Guides the sliding stem that tensions a rubber track on a mower.

- Datum: the line of the front edge of the track beam's flat top, at mid-width. The edge is notched there, 13 mm deep and 88 mm wide. The guide is fixed along this top.
- The stem is a coated rectangular tube, 44.45 mm wide and 31.75 mm high. With the track taut, its capped rear end is 162 mm behind the datum and the fork on its front end is 30 mm ahead of it.
- From there the stem must go back 40 mm to free the track, and forward 40 mm as the track stretches.
- A tensioning screw enters from behind through a nut 14.8 mm thick, which sits inside the guide's rear end.
- Worst load, stem fully forward: 2.6 kN down at the front end, and 1.5 kN up 107 mm further in.
- Mud and water. Two a machine, 1,000 a year.

A rectangular tube guides the stem on all four sides and needs only sawing. I take S235 tube of 50.8 × 38.1 mm with a 2 mm wall. Its inside is 46.8 × 34.1 mm, which leaves 2.3 mm of play each way. That sounds loose, but it must absorb both tubes' tolerances, the inner weld seam and the coating, and the stem must still move when dirty.

The length follows from the travel. The front end lies 10 mm behind the datum, so the fork can come back its full 40 mm. At the rear the stem's cap then stands 202 mm behind the datum, and the nut needs 14.8 mm more. A tube of 208 mm leaves about 1.4 mm between them.

The stem is nearly as wide as the bore, so its upward load reaches the top wall close to the sides, where thin wall is stiffest.

CAD program (CadQuery, mm):

```python
"""Guide tube. Its origin is the middle of its rear end, 218 mm behind the datum; z runs forward and y up."""

import cadquery as cq

TUBE_R = 5
GUIDE_TUBE, GUIDE_TUBE_X = (50.8, 38.1), (197, 405)
GUIDE_WALL = 2  # leaves the slider 2.3 of play, for the tubes' tolerance, seam and coat


def plain_tube(w, h, wall, length):
    bore = (
        cq.Workplane("XY")
        .rect(w - 2 * wall, h - 2 * wall)
        .extrude(length)
        .edges("|Z")
        .fillet(TUBE_R - wall)
    )
    return cq.Workplane("XY").rect(w, h).extrude(length).edges("|Z").fillet(TUBE_R).cut(bore)


def make_guide_tube():
    return plain_tube(*GUIDE_TUBE, GUIDE_WALL, GUIDE_TUBE_X[1] - GUIDE_TUBE_X[0])


result = make_guide_tube()
```
